- 120,000 a year, for a pool robot that must empty itself as it is lifted out.
- The flap covers three windows in the rear wall. It stays shut under suction and lets water out.
- Datum: hinge axis, at the flap's middle. The wall's outside is a cylinder of 72 mm radius, whose axis lies 76.5 mm forward and 11 mm up. From the height of the hinge axis upward the wall runs straight instead: it starts 5.3 mm forward of the hinge axis and leans 1.4 degrees forward.
- The windows lie 19 to 44 mm below the hinge axis and reach 33 mm to each side.
- Hinge: a 3 mm steel pin at each end turns in wall knuckles with a 3.25 mm bore. The knuckles stand 78.8 mm apart.
- A torsion spring of 0.5 mm wire sits round one pin, 30 to 32 mm from the middle. Its 9 mm leg presses the flap shut.
- Opening: 30 degrees, then a stop against the wall.
- Suction up to 2 kPa; chlorinated water, sand.

The flap is a curved skin that follows the wall's 72 mm radius, so suction seats it over its whole area. It is 78 mm long, which leaves 0.8 mm of end play between the knuckles, and it laps the windows by about 6 mm at each side.

Acetal suits it because it holds its size in water and grips pressed pins. The ears have 2.94 mm bores, so the 3 mm pins stay in the flap and turn in the looser knuckles. Slides at both ends of the mould form these bores.

Six outside ribs stiffen a skin only 2.2 mm thick. They are 1.5 mm thick at the lower end, two thirds of the skin, and a draft of 0.5 degrees a side leaves 1.1 mm at the upper. Ribs of 3.6 mm at the lower end and 2.8 mm at the upper would be thicker than the skin itself, and would leave sink marks on the face that seats. The ears are cored to avoid sink marks, and each has a heel that meets the wall at 30 degrees, so the stop needs no extra piece. A small keeper beside the ear holds the spring's leg in place, and with it the coil on its pin; the other end has one too.

CAD program (CadQuery, mm):

```python
"""Drain flap. x and z are the robot's, from the floor midway between its axles, with the nose toward -x: the hinge axis lies at x = 176.5, z = 75, and the flap's middle at y = 0."""

from math import atan, cos, degrees, radians, sin, tan
import cadquery as cq

WHEELBASE = 200
AXLE_Z = 86
REAR = (WHEELBASE / 2, AXLE_Z)


def polar(centre, r, angle):
    return centre[0] + r * cos(radians(angle)), centre[1] + r * sin(radians(angle))


TUB_R = 72
TUB_PARTING_Z = 75
DRAIN_HALF = 39
DRAIN_PIVOT = (176.5, TUB_PARTING_Z)
DRAIN_RIBS = 6
DRAIN_EAR = 6
PIN_D = 3
DRAFT = tan(radians(0.7))


def across(corners, y0, y1):
    """An outline in x and z, from y0 to y1, with corners (x, z) or (x, z, radius)."""
    body = cq.Workplane("XZ", origin=(0, y0, 0)).polyline([c[:2] for c in corners]).close().extrude(y0 - y1)
    for corner in corners:
        if len(corner) > 2:
            middle = (corner[0], (y0 + y1) / 2, corner[1])
            body = body.edges(cq.selectors.NearestToPointSelector(middle)).fillet(corner[2])
    return body


x, z = DRAIN_PIVOT

skin = (
    cq.Workplane("XZ", origin=(REAR[0], 0, REAR[1]))
    .circle(TUB_R + 2.3)
    .circle(TUB_R + 0.075)
    .extrude(DRAIN_HALF, both=True)
)
flap = skin.intersect(
    cq.Workplane("XY", origin=(120, 0, 29)).box(70, 100, z - 4.5 - 29, centered=(False, True, False))
)

rib = across([polar(REAR, TUB_R + 1, -49), polar(REAR, TUB_R + 3, -48), (*polar(REAR, TUB_R + 7.5, -36), 50), (*polar(REAR, TUB_R + 7.5, -22), 2), polar(REAR, TUB_R + 1, -21), polar(REAR, TUB_R + 1, -36)], -3, 3)
# at most two thirds of the skin, which would else sink where it seats
rib = rib.intersect(
    cq.Workplane("YZ", origin=(140, 0, 0)).rect(1.65, 300).extrude(40, taper=degrees(atan(0.7 * DRAFT)))
)
pitch = (2 * DRAIN_HALF - 6) / (DRAIN_RIBS - 1)
for k in range(DRAIN_RIBS):
    flap = flap.union(rib.translate((0, (k - (DRAIN_RIBS - 1) / 2) * pitch, 0)))

ear = [(x - 5, z - 8), (x - 3.6, z - 8), (x + 4.6, z - 4, 4), (x + 4.6, z + 3, 4), (x + 1.5, z + 6.3), (x - 2.6, z + 6.3), (x - 4.6, z + 2, 4)]  # its heel stops the flap
ear = across(ear, 30, 45).intersect(
    cq.Workplane("YZ", origin=(x - 6, DRAIN_HALF - DRAIN_EAR / 2, 0))
    .rect(DRAIN_EAR - 0.04, 300)
    .extrude(12, taper=degrees(atan(DRAFT)))
)
flap = flap.union(ear).union(ear.mirror("XZ"))

# it keeps the spring's leg beside the ear, and so the spring on its pin
keeper = across([(x - 6.5, z - 11), (x - 2.5, z - 8, 1), (x - 2, z - 4.6), (x - 5, z - 4.6)], DRAIN_HALF - DRAIN_EAR - 2.9, DRAIN_HALF - DRAIN_EAR - 1.5)
flap = flap.union(keeper).union(keeper.mirror("XZ"))

# the ears are cored
slots = (
    cq.Workplane("ZY", origin=(x + 6, 0, z))
    .placeSketch(
        cq.Sketch()
        .rarray(2 * 5.4, 2 * DRAIN_HALF - DRAIN_EAR, 2, 2)
        .rect(6, 1.6)
        .reset()
        .vertices()
        .fillet(0.5)
    )
    .extrude(8, taper=degrees(atan(2 * DRAFT)))
)
pin = cq.Workplane("XZ", origin=(x, 0, z)).circle((PIN_D - 0.06) / 2).extrude(50, both=True)

result = flap.cut(slots).cut(pin)
```
